A robot's column turns 165 degrees each way from zero above a fixed steel base, and the controller must know when it nears either end. Datum: the column's axis and the base's top face. Two M12 inductive switches ride on the column at a radius of 106 mm, their faces 27 mm above the base. They are rated for mild steel and are sure to 3.2 mm. At zero, switch H stands at 270 degrees and switch Z at 90.

Your part stays on the base. Z must be on for the last 25 degrees at each end and off elsewhere. H needs a crisp edge between 30 and 60 degrees from zero, for homing. The base has a hole of radius 85 mm round the axis, and a pinion sweeps everything beyond radius 122 mm. Expect dust and grease. We need 150 a year.

One target can serve both switches, because they stand opposite each other. A ring segment centred at 270 degrees and reaching 40 degrees to each side is met by Z after 180 - 40 = 140 degrees of turn, which leaves the last 25. H leaves the same segment at 40 degrees, and that edge is home.

The switches are rated on mild steel, so it is S235, laser-cut from 25 mm plate and welded to the base. That height leaves a gap of 2 mm, inside the sure 3.2. The band is 22 mm wide, from radius 95 to 117, so it stands 5 mm past the 12 mm switch on each side. It keeps 10 mm from the hole's edge, room for a weld, and 5 mm from the pinion. The ends are cut radially, so the switches cross them squarely.

The part in build123d (millimetres):

```python
"""Zone cam. Drawn about the column's axis with its middle on +x; on the base, +x points to 270 degrees. z = 0 is the base's top face."""

import math
from functools import cache
from build123d import *

CAM_R = 106
CAM_W = 22
CAM_T = 25
CAM_HALF = 40


def polar(r, degrees):
    return r * math.cos(math.radians(degrees)), r * math.sin(math.radians(degrees))


def sector(r, width, half):
    """A piece of a ring about the origin, to each side of +x."""
    with BuildSketch() as ring:
        Circle(r + width)
        Circle(r, mode=Mode.SUBTRACT)
        Polygon((0, 0), polar(2 * (r + width), -half), polar(2 * (r + width), half), align=None, mode=Mode.INTERSECT)
    return ring.sketch


@cache
def make_zone_cam():
    with BuildPart() as cam:
        extrude(sector(CAM_R - CAM_W / 2, CAM_W, CAM_HALF), CAM_T)
    return cam.part


result = make_zone_cam()
```
